Operators of a rented cutting plotter need somewhere to lay a spare knife holder, a pen up to 130 mm long and loose blades. The tray drops into an opening of 205 × 61 mm with 5.5 mm corners in the machine's front cover, which slopes 6° toward the operator, and it is bonded to the surface around the opening. Below that surface there is 22 mm of room. It sees hands, dust and small sharp tools but no real load. Make 200 a year, with little money for tooling.

An open, shallow dish at 200 a year suits vacuum forming: one plug, no closed mould. White ABS sheet, 2 mm thick, forms easily and stands up to tools being dropped in.

The pocket is 200 × 56 mm at its mouth, long enough for the 130 mm pen with room for fingers. The body reaches 20 mm below the cover, which leaves 2 mm underneath. Its outside is 204 × 60 mm, 0.5 mm clear of the opening all round. On the 6° slope the pocket's floor drops about 5 mm from back to front, well under its depth, so tools stay in.

Walls lean 6° to release from the plug, and the floor's inside edge has a 3 mm radius, so the sheet thins less there and dust wipes out. A rim of 218 × 72 mm overlaps the cover by at least 5.5 mm for the bond.

CAD program (build123d, mm):

```python
"""Tool tray."""

from build123d import *

TRAY_RIM = (218, 72)
TRAY_POCKET = (200, 56)
TRAY_DEEP = 20
TRAY_WALL = 2
TRAY_DRAFT = 6
TRAY_R = 3


def tray_body(wall):
    """The tray's pocket, or with a wall the outside of it."""
    with BuildPart() as body:
        with BuildSketch(Plane.XY.offset(TRAY_WALL - wall)):
            RectangleRounded(TRAY_POCKET[0] + 2 * wall, TRAY_POCKET[1] + 2 * wall, 2 * TRAY_R + wall)
        extrude(amount=-TRAY_DEEP, taper=TRAY_DRAFT)
        fillet(body.edges().group_by(Axis.Z)[0], TRAY_R + wall)
    return body.part


with BuildPart() as tray:
    with BuildSketch():
        RectangleRounded(*TRAY_RIM, 0.5)
    extrude(amount=TRAY_WALL)
    add(tray_body(TRAY_WALL))
    add(tray_body(0), mode=Mode.SUBTRACT)

result = tray.part
```
